Three moulded poles stand side by side in a circuit breaker. At their feet a crosspiece must join them to the two side plates. Heights are from its line of bolts, depths forward from the poles' rear faces.

- Poles: 160 mm apart, each with two 9 mm holes, 50 mm to either side of its middle. Their lower edges are 14 below.
- Side plates: 490 mm apart inside, lower edges 21 below. Each has two 6.6 mm holes at depths 60 and 76, at bolt height.
- Behind the poles, transformers begin 17 above. Their wires run along the back of the crosspiece and need three fixing points.
- Racking the breaker home pushes each pole forward here with about 250 N. Closed contacts push it backward nearly as hard.
- It is fitted from the rear, after the poles.
- Ship vibration, 45 °C; 600 a year.

The poles pull on this tie in the middle, and it is held only at its ends, 490 mm apart. Three times 250 N gives 375 N at each end and a moment of 375 x 245 - 250 x 160, or 52 N m.

A flat band 28 mm high and 3 mm thick has only 42 mm³ against that and would see 1,200 MPa. So its lower edge is folded forward into a flange that reaches 46.5 mm from the tie's rear face. The angle has about 1,600 mm³, and the stress in the middle falls to some 32 MPa. The flange passes under the poles with 3 mm to spare and leaves the back free for the wires.

The band's ends are folded forward along the side plates and tapped M6 there. Three M4 threads hold the cable mounts.

All bends are straight, so the piece is laser cut from DC01 and folded without special tools. Its edges are broken to protect the wires, and it is zinc plated.

The part in CadQuery (millimetres):

```python
"""Lower tie. The line of bolts lies at z = 48 and the poles' rear faces at y = 302; y grows toward the rear."""

import cadquery as cq

CLEAR = {3: 3.4, 4: 4.5, 5: 5.5, 6: 6.6, 8: 9, 10: 11, 12: 13.5}
POLE_PITCH = 160
EDGE_BREAK, SHORT_EDGE = 0.3, 7  # large sheets: the break on their cut edges, left undrawn on shorter edges and smaller holes
POLES = (-POLE_PITCH, 0, POLE_PITCH)
LOW_MOUNTS = [(x, 41) for x in (-80, 80, 185)]
SIDE_IN = 245
FRAME_T = 3
FRAME_BEND = 2
TIE_Z, TIE_SCREW_Y, TIE_BOLT_X, TIE_HALF, TIE_FLANGE = 48, (226, 242), 50, 14, 45
POLE_Y = (156, 302)

inside, outside = POLE_Y[1], POLE_Y[1] + FRAME_T
front = TIE_SCREW_Y[0] - 9
bottom = TIE_Z - TIE_HALF - FRAME_BEND - FRAME_T - 1
flange_front = inside + FRAME_T / 2 - TIE_FLANGE
flange_half = SIDE_IN - FRAME_T - FRAME_BEND - 1


def bent_bar(half, y_start, y_end, radius):
    """A bar across the machine, rounded at its two rear corners."""
    return (
        cq.Workplane("XY", origin=(0, y_start, TIE_Z - TIE_HALF))
        .box(2 * half, y_end - y_start, 2 * TIE_HALF, centered=(True, False, False))
        .edges("|Z and >Y")
        .fillet(radius)
    )


def bent_flange(y_end, z_start, radius):
    """A block from the flange up to the middle of the tie, rounded along its lower rear edge."""
    return (
        cq.Workplane("XY", origin=(0, flange_front, z_start))
        .box(2 * flange_half, y_end - flange_front, TIE_Z - z_start, centered=(True, False, False))
        .faces(">Y")
        .edges("<Z")
        .fillet(radius)
    )


def rear_holes(diameter, points):
    return cq.Workplane("XZ", origin=(0, outside, 0)).pushPoints(points).circle(diameter / 2).extrude(FRAME_T)


# The flange along its lower edge, toward the front, carries the poles' contact force to the side plates
bar = bent_bar(SIDE_IN, front, outside, FRAME_BEND + FRAME_T).cut(
    bent_bar(SIDE_IN - FRAME_T, front, inside, FRAME_BEND)
)
flange = bent_flange(outside, bottom, FRAME_BEND + FRAME_T).cut(
    bent_flange(inside, bottom + FRAME_T, FRAME_BEND)
)
bolts = [(pole + offset, TIE_Z) for pole in POLES for offset in (-TIE_BOLT_X, TIE_BOLT_X)]
tie = bar.union(flange).cut(rear_holes(CLEAR[8], bolts))

# The edges of the outline and the bolt holes are broken, the bend lines are not
flange_edges = tie.edges(
    cq.selectors.BoxSelector((-1, flange_front - 0.5, bottom - 1), (1, flange_front + 0.5, bottom + FRAME_T + 1))
)
tie = (
    tie.edges("(not (|X or |Z)) or (|Z and <Y) or (|X and >Z)")
    .add(flange_edges)
    .filter(lambda edge: edge.Length() > SHORT_EDGE)
    .chamfer(EDGE_BREAK)
)

side_screws = (
    cq.Workplane("YZ")
    .pushPoints([(y, TIE_Z) for y in TIE_SCREW_Y])
    .circle(6 / 2)
    .extrude(SIDE_IN, both=True)
)
result = tie.cut(side_screws).cut(rear_holes(4, LOW_MOUNTS))
```
